- Sits around a fine needle and prints a circle on cement until the cement has set.
- Outside diameter 5 mm, by standard. Datum: the needle's tip.
- The needle is 1.13 mm across, with a 1.8 mm shoulder facing the tip at 6.5 mm. The ring is soldered against that shoulder, and its printing face must lie 0.5 mm from the datum.
- Only a rim near the outside should touch the cement. Air under the ring must not cushion it.
- Weight about 0.75 g, as the tool is balanced.
- Load at most 3 N. Wet cement.
- 2,000 a year; the shop prefers walls of 0.8 mm or more.

The shoulder and the printing face fix the length at 6 mm, so both ends are faced to hold it. Brass bar, 5 mm across, needs no turning outside, drills cleanly and solders to the needle. It is left unplated.

The printing end is hollowed with a 3.3 mm drill, 2.5 mm deep. That leaves a rim 0.85 mm wide to mark the cement. A 1 mm hole through the side, centred 1.6 mm above the face, opens into this hollow so that trapped air can escape.

Behind the drill's point, almost 3 mm of 1.15 mm bore remains to guide the needle and hold the solder. Solder is fed from the shoulder end, away from the hollow, so the rim stays clean. The outer edge at that end is chamfered 0.5 mm. The printing edge is left sharp.

The part in FreeCAD (millimetres):

```python
"""Needle ring. The printing face is at z = 0; the needle's tip, the brief's datum, is at z = -0.5."""

from math import radians, tan
import FreeCAD as App
import Part
from FreeCAD import Vector

NEEDLE_HOLE = 1.15
RING_D = 5
RING_L = 6
RING_CUP_D = 3.3
RING_CUP = 2.5
VENT_D = 1
VENT_Z = 1.6
CHAMFER = 0.5


def drill_point(d):
    """Length of a 118 degree drill's point."""
    return d / 2 / tan(radians(59))


def drilled(d, depth):
    """A blind hole from z = 0 up, with the drill's point."""
    point = Part.makeCone(d / 2, 0, drill_point(d), Vector(0, 0, depth))
    return Part.makeCylinder(d / 2, depth).fuse(point)


vent = Part.makeCylinder(VENT_D / 2, RING_D, Vector(0, 0, VENT_Z), Vector(1, 0, 0))

body = Part.makeCylinder(RING_D / 2, RING_L - CHAMFER)
chamfered_end = Part.makeCone(
    RING_D / 2, RING_D / 2 - CHAMFER, CHAMFER, Vector(0, 0, RING_L - CHAMFER)
)
needle_hole = Part.makeCylinder(NEEDLE_HOLE / 2, RING_L + 2, Vector(0, 0, -1))

result = (
    body.fuse(chamfered_end)
    .cut(needle_hole)
    .cut(drilled(RING_CUP_D, RING_CUP))
    .cut(vent)
    .removeSplitter()
)
Part.show(result)
```
